This part closes a flat diesel tank, 1,000 mm wide, in the base of a generator set, and is also the floor of the spill tray above it. With x from the inside of the rear end plate and y from the centre line, the front end plate is at x 3,094 mm, and seven baffles end in 25 mm wide flanges that start at x 417, 837, 1,227, 1,617, 2,007, 2,367 and 2,727, with gaps for air within 40 mm of the centre and beyond y 457 on both sides. A filler neck of 58 mm bore stands at (907, -420), an M40 level sender at (907, 420), 12 mm fuel tubes at (1,927, 440) and (2,087, 440) and a 12 mm vent at (797, -440); the tank is tested at 20 kPa, and 150 are built a year.

A flat lid this large would bulge under the leak test, so the baffles have to hold it down. Nobody can reach inside once the tank is closed, so the lid has 56 slots, 8 × 40 mm, through which it is welded to the baffle flanges from above. There are eight over each baffle, between 70 and 425 mm from the centre line, where the flange is not interrupted by its air gaps. At 20 kPa each slot holds about 0.02 × 1,000 × 420 / 8 = 1,050 N.

The widest free span is 427 mm, from the rear end plate to the first row of slots. In 3 mm S235 that gives 0.02 × 427² / (2 × 3²) = 203 MPa, below the 235 MPa yield.

The lid is one flat sheet, 3,094 × 1,000 mm, laser cut with its openings: 52 mm under the filler neck, 42 mm for the sender and 13 mm for each 12 mm tube.

CAD program (build123d, mm):

```python
"""Tank lid.

x runs from the rear end of the generator set, so the inside of the tank's rear end plate is at x 393; z runs from the tank's underside.
"""

from build123d import *

RAIL_WEB = 500
TANK_X, TANK_H, TANK_T = (390, 3490), 200, 3  # 595 L of room
TANK_BAFFLE_X = (810, 1230, 1620, 2010, 2400, 2760, 3120)
PLUG_SLOT = (8, 40)
PLUG_SLOT_X = 14
PLUG_SLOT_Y = (90, 195, 300, 405)
FILLER_AT = (1300, -420)
FILLER_THREAD = 60
SENDER_AT = (1300, 420)
SENDER_THREAD = 40
DIP_TUBE_AT = ((2480, 440), (2320, 440))
FUEL_TUBE_D = 12
VENT_AT = (1190, -440)
ADD, CUT = Mode.ADD, Mode.SUBTRACT
X, Y, Z = Vector(1, 0, 0), Vector(0, 1, 0), Vector(0, 0, 1)
WAY = {"X": X, "Y": Y, "Z": Z}


def both(half, middle=0):
    return (middle - half, middle + half)


def mid(span):
    return sum(span) / 2


def inset(span, by):
    return (span[0] + by, span[1] - by)


def grid(us, vs):
    return [(u, v) for u in us for v in vs]


def across(axis, at):
    return {"X": Plane.YZ.offset(at), "Y": Plane.XZ.offset(-at), "Z": Plane.XY.offset(at)}[axis]


def pull(sketch, axis, span, mode=ADD):
    extrude(sketch, amount=span[1] - span[0], dir=WAY[axis], mode=mode)


def pads(axis, span, size, centres=((0, 0),), radius=0, mode=ADD):
    with BuildSketch(across(axis, span[0])) as sketch:
        with Locations(*centres):
            RectangleRounded(*size, radius) if radius else Rectangle(*size)
    pull(sketch.sketch, axis, span, mode)


def windows(axis, span, size, centres=((0, 0),), radius=0):
    pads(axis, span, size, centres, radius, CUT)


def block(x, y, z, mode=ADD):
    pads("Z", z, (abs(x[1] - x[0]), abs(y[1] - y[0])), [(mid(x), mid(y))], mode=mode)


def bosses(axis, span, d, centres=((0, 0),), bore=0, mode=ADD):
    with BuildSketch(across(axis, span[0])) as sketch:
        with Locations(*centres):
            Circle(d / 2)
            if bore:
                Circle(bore / 2, mode=CUT)
    pull(sketch.sketch, axis, span, mode)


def holes(axis, span, d, centres=((0, 0),)):
    bosses(axis, span, d, centres, mode=CUT)


def symmetric(half):
    return half + [(-u, *rest) for u, *rest in half[::-1]]


def swapped(path):
    return [(v, u) for u, v in path]


TANK_INSIDE = inset(TANK_X, TANK_T)

sheet = (TANK_H - TANK_T, TANK_H)
with BuildPart() as part:
    block(TANK_INSIDE, both(RAIL_WEB), sheet)
    holes("Z", sheet, FILLER_THREAD - 8, [FILLER_AT])
    holes("Z", sheet, SENDER_THREAD + 2, [SENDER_AT])
    holes("Z", sheet, FUEL_TUBE_D + 1, [*DIP_TUBE_AT, VENT_AT])
    windows("Z", sheet, PLUG_SLOT, swapped(symmetric(grid(PLUG_SLOT_Y, [x + PLUG_SLOT_X for x in TANK_BAFFLE_X]))), TANK_T)  # filled by the slot welds to the baffles

result = part.part
```
